This shaft ties the three poles of a breaker together, so that they open and close as one. Positions are from its middle.

- It turns 54 degrees in two flanged bronze bushes of 16 bore and 16 length, whose inner faces stand at ±138.5. It needs about 1 of end float.
- Eleven levers and cams of 3 mm steel plate, bored 20.1, are welded on between -137 and +137. The pole levers stand at 0 and ±95.
- In normal work the whole torque is 28 N m, and each outer pole takes about a quarter of it.
- In a short circuit each pole also pushes the shaft forward with up to 14 kN for milliseconds. That push passes 10.7 from the shaft's axis, so it also twists the shaft with up to 150 N m a pole. Three fixed frame plates, at -47, -15 and 43, hold it there in slots that are open to the back, with 0.4 of room in front, above and below.
- 10,000 operations, greased. 25,000 a year.

The levers are welded on, so the steel must weld without fuss: S355, as bright bar of 20, which fits their bores as drawn. Only the ends are turned, to journals of 15.94 by 15 long. The shoulders stand 276 apart, which gives 0.5 of float at each bush.

In normal work stiffness counts, because the poles must touch together. An outer pole's 7 N m twists the 95 mm to the middle by 7,000 x 95 / (80,000 x 15,700) = 0.0005 rad. At a radius of 50 that is under 0.03 mm.

A short circuit is another matter. Between its bushes alone, three pushes of 14 kN would bend the bar with 21 x 138.5 - 14 x 95 = 1,580 N m, about 2,000 MPa, far past yield. So the shaft relies on the frame plates, which catch it once it has bent 0.4. Each outer pole's 150 N m comes on top of the bending, with 150,000 / 1,571 = 95 MPa of shear. How much set remains, only a short-circuit test can show.

The model, in CadQuery:

```python
"""Main shaft."""

import cadquery as cq

RUN = 0.06
CASE_X = 141.5
MAIN_SHAFT_FLOAT = 1
MAIN_D = 20

BUSH_FLANGE = 3


def make_main_shaft():
    shoulder = CASE_X - BUSH_FLANGE - MAIN_SHAFT_FLOAT / 2
    journals = (
        cq.Workplane("XY")
        .cylinder(2 * (shoulder + 15), (16 - RUN) / 2)
        .edges("<Z or >Z")
        .chamfer(0.4)
    )
    return journals.union(cq.Workplane("XY").cylinder(2 * shoulder, MAIN_D / 2))


result = make_main_shaft()
```
